Eight infrared windows go into each quadcopter: an emitter or a receiver looks out through every one. That makes 320,000 a year, all alike.

The window sits in the cage's wall, in a pocket 9.0 square and 0.8 deep with corners of radius 0.85. Behind it the opening is 7.2 square, which leaves a ledge all round for fixing. The outside must be flush, since the wall rubs against furniture.

Behind an emitter stands a soft sponge sleeve, 5.5 outside and 3.5 inside. Its free end would reach to 0.7 mm below the outer face. It must be squeezed by about 0.5 mm, so that no light leaks to the receiver beside it. Its axis can lie up to 1.3 mm off the window's middle in either direction.

The piece should pass infrared and hide the electronics.

Infrared-passing polycarbonate looks dark, lets the beam through and survives knocks. Uncoated, it scratches easily: the cage's rims stand 1.1 mm proud of the wall and keep flat furniture off it, but edges and corners can still scuff it, and scuffs scatter some of the beam. Moulding in a polished cavity gives the clear faces directly.

The front is 8.8 mm square and 0.8 thick, so it lies flush in its pocket with 0.1 mm round it for glue.

A step 7.0 mm square and 0.4 high on the back fills the opening, also with 0.1 mm a side. It puts the back face 1.2 mm below the outside, and the sleeve is squeezed by 1.2 - 0.7 = 0.5 mm. A plain 0.8 mm plate would squeeze it by only 0.1 mm.

With the sleeve 1.3 mm off centre, its bore reaches 1.75 + 1.3 = 3.05 mm from the middle. That is still within the step's 3.5 mm, so the seal closes right round the beam.

The part in CadQuery (millimetres):

```python
"""Sensor window."""

import cadquery as cq

WINDOW = 8.8
WINDOW_LEDGE = 0.8
WINDOW_T = 0.8
WINDOW_STEP = 0.4  # on its back, inside the ledge

STEP = WINDOW - 2 * (WINDOW_LEDGE + 0.1)

window = (
    cq.Workplane("XY")
    .rect(WINDOW, WINDOW)
    .extrude(-WINDOW_T)
    .edges("|Z")
    .fillet(0.8)
)
step = (
    cq.Workplane("XY")
    .workplane(offset=-WINDOW_T)
    .rect(STEP, STEP)
    .extrude(-WINDOW_STEP)
    .edges("|Z")
    .fillet(0.4)
)

result = window.union(step)
```
